In our drone motor a shaft of 11.99 mm runs in two 6001 bearings. Their outer rings sit against shoulders 14 mm apart in an aluminium housing, whose bore between them is 25 mm. Something has to hold the inner rings the same distance apart while an M5 screw in the shaft's end clamps the whole stack with about 5 kN. The inner rings are 17.1 mm outside. The piece turns with the shaft at up to 4,030 rpm, must touch nothing that stands still, and the motor runs warm. A wrong length would either load the balls or leave them loose. Make it for 720 motors a year.

The length is the whole point: 14 mm once clamped, the same as between the housing's shoulders. I make it of 6061, because the housing is aluminium too. With 60 degrees of warming a steel spacer would end up about 0.01 mm short against the housing, and the clamp screw would push that into the bearings. But the clamp also shortens the aluminium: 5 kN on its 86 mm² is 58 MPa, which at 69 GPa takes 0.012 mm off 14 mm. A piece made 14 mm long would end up too short by that much, which is no better than steel, so I make it 14.01 mm long before clamping.

A bore of 12.1 mm slips over the shaft. The outside is 16 mm, inside the inner ring's 17.1 mm, so it can't rub on seals or outer rings. Chamfers of 0.3 mm keep burrs off the faces and leave about 60 mm² in contact, which is 84 MPa under 5 kN.

It is bored from tube on the lathe and faced from both ends. It stays uncoated, so no film adds to the length.

CAD program (build123d, mm):

```python
"""Bearing spacer."""

from build123d import *

TOWER_TOP = 58
SHAFT_D = 12
BEARING_W = 8
BEARING_Z = (28, TOWER_TOP - BEARING_W)
LOW = (Align.CENTER, Align.CENTER, Align.MIN)
SPACER_Z, SPACER_D, SPACER_BORE, SPACER_EDGE = BEARING_Z[0] + BEARING_W, 16, SHAFT_D + 0.1, 0.3
SPACER_SQUEEZE = 0.01  # what the clamp screw's 5 kN takes off the length
SPACER_L = BEARING_Z[1] - SPACER_Z + SPACER_SQUEEZE  # once clamped, as long as the housing's shoulders lie apart

with BuildPart() as spacer:
    Cylinder(SPACER_D / 2, SPACER_L, align=LOW)
    Cylinder(SPACER_BORE / 2, SPACER_L, align=LOW, mode=Mode.SUBTRACT)
    chamfer(spacer.edges().filter_by(GeomType.CIRCLE), SPACER_EDGE)

result = spacer.part
```
